A walking robot needs grip and some cushioning between its metal foot and a smooth hall floor. The foot's underside is a flat plate, 234 × 94 mm, with the edge of a shoe cover round it, about 252 × 104 mm. From the point under the ankle, sunk M6 screw heads lie 17 mm to each side at 38 mm ahead and 33 mm behind, and smaller ones 26 mm to each side at 105 mm ahead and in the middle 68 mm behind. All of them must stay within reach of a key. The foot carries up to 860 N in a step, and 720 N on its toe alone; 40 are needed a year.

Flat rubber sheet is enough here. The floor is smooth, so a moulded tread would add a tool and little grip. I cut the outline from 6 mm sheet by laser and glue it to the plate.

It measures 246 × 106 mm, 6 mm more than the plate all round. The rubber therefore reaches the shoe's edge, or to within 4 mm of it, and the painted cover doesn't scrape the floor when the foot rolls onto its side or toe.

Seven holes match the screws: four of 11 mm over the M6 heads and three of 6.5 mm over the small ones. A fitter can then take off the foot or the shoe without peeling the sole away. The heads lie sunk in the plate above, so nothing hard reaches the floor through the holes.

The part in FreeCAD (millimetres):

```python
"""Sole."""

import math
import FreeCAD as App
import Part
from FreeCAD import Vector


def polar(radius, angle):
    return Vector(radius * math.cos(math.radians(angle)), radius * math.sin(math.radians(angle)), 0)


def both(*spots):
    """The spots and their mirror images."""
    return [(side * u, v) for u, v in spots for side in (1, -1)]


def lobes(*circles):
    """A face wrapped round circles (u, v, radius), given anticlockwise."""
    following = circles[1:] + circles[:1]
    spans = []
    for (u, v, r), (p, q, s) in zip(circles, following):
        out = math.degrees(math.atan2(q - v, p - u) - math.acos((r - s) / math.hypot(p - u, q - v)))
        spans.append((Vector(u, v, 0) + polar(r, out), Vector(p, q, 0) + polar(s, out)))
    edges = []
    for (a, b), (c, _), (p, q, s) in zip(spans, spans[1:] + spans[:1], following):
        centre = Vector(p, q, 0)
        middle = centre + ((b + c) * 0.5 - centre).normalize() * s
        edges.append(Part.LineSegment(a, b).toShape())
        edges.append(Part.Arc(b, middle, c).toShape())
    return Part.Face(Part.Wire(edges))


def holes(a, b, d, spots):
    return [Part.makeCylinder(d / 2, b - a, Vector(u, v, a)) for u, v in spots]


FOOT_SCREWS = both((17, 33), (17, -38))
SHOE_SCREWS = (*both((26, -105)), (0, 68))

footprint = lobes((14, 48, 32), (-14, 48, 32), (-12, -40, 41), (-9, -131, 35), (9, -131, 35), (12, -40, 41))

sole = footprint.extrude(Vector(0, 0, 6))
sole = sole.cut(holes(0, 6, 11, FOOT_SCREWS) + holes(0, 6, 6.5, SHOE_SCREWS))

result = sole
Part.show(result)
```
